Your part is the driving gear on the motor that turns a welding robot about its base.

Measure from the motor's mounting face. The shaft is 19 mm in diameter, with a shoulder at 5 mm and its end at 55 mm. It carries a 6 mm wide key that stands 2.6 mm proud, and has an M6 thread in its end. The mating gear has 80 teeth of module 1.5, 20° pressure angle, and is hardened. It lies between 39 and 55 mm, on an axis 78.75 mm from the motor's. The housing leaves a round room of 46 mm about the shaft.

Peak torque is 14.3 N m, in both directions and with frequent reversals, at up to 3,000 rpm. It runs in grease. Play must be small but never nil. We build 300 robots a year, with one each.

The centre distance fixes the teeth: 78.75 / 0.75 − 80 = 25. At the 18.75 mm pitch radius, 14.3 N m makes 763 N. Over 16 mm of face, with a form factor of 0.34, that is about 93 MPa at the tooth root. Case-hardened 16MnCr5 carries this easily and resists wear against the hardened mate.

The teeth sit at the far end and are 18 mm wide, 1 mm over the mating gear on each side. A 32 mm hub fills the way back to the shaft's shoulder. It is smaller than the 33.75 mm root circle, so the hob runs out freely.

The whole piece is 51 mm long and stands 1 mm beyond the shaft's end. A washer under the end screw therefore clamps the gear against the shoulder, not the shaft. The broached keyway leaves 3.3 mm of hub wall at its corners. Each tooth is 0.06 mm thin for play. The bore is ground after hardening, so that the teeth run true.

CAD program (build123d, mm):

```python
"""Pinion. z = 0 is its toothed end, 56 mm from the motor's mounting face, and z runs back toward the motor."""

import math
from build123d import *

def polar(radius, angle, about=(0, 0)):
    return about[0] + radius * math.cos(math.radians(angle)), about[1] + radius * math.sin(math.radians(angle))


LEAD = 0.8
MOTOR_100 = dict(side=100, flange=10, long=170, pilot=95, rim=4, circle=115, bolt=8, shaft=19, out=55, plug=24, thread=12)
KEY = 6
KEY_HIGH = 2.6
MODULE = 1.5
PINION_TEETH = 25
BACKLASH = 0.06
PINION_W = 18
PINION_HUB = 32
PINION_LONG = 51
WAYS = {"+X": (1, 0, 0), "-X": (-1, 0, 0), "+Y": (0, 1, 0), "-Y": (0, -1, 0), "+Z": (0, 0, 1), "-Z": (0, 0, -1)}
ACROSS = {"X": (0, 1, 0), "Y": (1, 0, 0), "Z": (1, 0, 0)}
MIDDLE = [(0, 0)]
ABOVE, BELOW = (Align.CENTER, Align.CENTER, Align.MIN), (Align.CENTER, Align.CENTER, Align.MAX)
CUT = Mode.SUBTRACT


def on(way, at, points=MIDDLE):
    """A place at each point of a face, its z looking out of the face."""
    k = "XYZ".index(way[1])
    return [Plane((*p[:k], at, *p[k:]), x_dir=ACROSS[way[1]], z_dir=WAYS[way]).location for p in points]


def bore(way, at, d, depth, points=MIDDLE):
    with Locations(*on(way, at, points)):
        Cylinder(d / 2, depth, align=BELOW, mode=CUT)


def seat(way, at, d, depth, points=MIDDLE):
    """A bore with a lead-in."""
    bore(way, at, d, depth, points)
    with Locations(*on(way, at, points)):
        Cone(d / 2, d / 2 + LEAD, LEAD, align=BELOW, mode=CUT)


def spigot(way, at, d, high, points=MIDDLE):
    """A round boss with a lead-in."""
    with Locations(*on(way, at, points)):
        Cylinder(d / 2, high - LEAD, align=ABOVE)
        with Locations((0, 0, high)):
            Cone(d / 2, d / 2 - LEAD, LEAD, align=BELOW)


def gear_outline(teeth):
    """Involute teeth of 20 degrees, the first on x."""
    pitch_r = MODULE * teeth / 2
    base, tip, root = pitch_r * math.cos(math.radians(20)), pitch_r + MODULE, pitch_r - 1.25 * MODULE

    def involute(r):
        angle = math.acos(min(base / r, 1))
        return math.tan(angle) - angle

    def half(r):
        return math.degrees((math.pi * MODULE / 2 - BACKLASH) / (2 * pitch_r) + involute(pitch_r) - involute(r))

    low, step = max(base, root + 0.3 * MODULE), 360 / teeth
    foot = half(low) + math.degrees(0.2 * MODULE / root)
    edges = []
    for at in (k * step for k in range(teeth)):
        for side in (-1, 1):
            edges.append(Edge.make_three_point_arc(*(polar(r, at + side * half(r)) for r in (low, pitch_r, tip))))
            edges.append(Edge.make_line(polar(root, at + side * foot), polar(low, at + side * half(low))))
        edges.append(Edge.make_three_point_arc(polar(tip, at - half(tip)), polar(tip, at), polar(tip, at + half(tip))))
        edges.append(Edge.make_three_point_arc(polar(root, at + foot), polar(root, at + step / 2), polar(root, at + step - foot)))
    return Face(Wire(edges))


def keyed_bore(d, long, key, reach):
    seat("+Z", long, d, long)
    seat("-Z", 0, d, 1)
    Box(reach, key, long, align=(Align.MIN, Align.CENTER, Align.MIN), mode=CUT)


shaft = MOTOR_100["shaft"]
with BuildPart() as part:
    extrude(gear_outline(PINION_TEETH), amount=PINION_W, dir=(0, 0, 1))
    spigot("+Z", 0, PINION_HUB, PINION_LONG)
    keyed_bore(shaft, PINION_LONG, KEY, shaft / 2 + KEY_HIGH + 0.2)

result = part.part
```
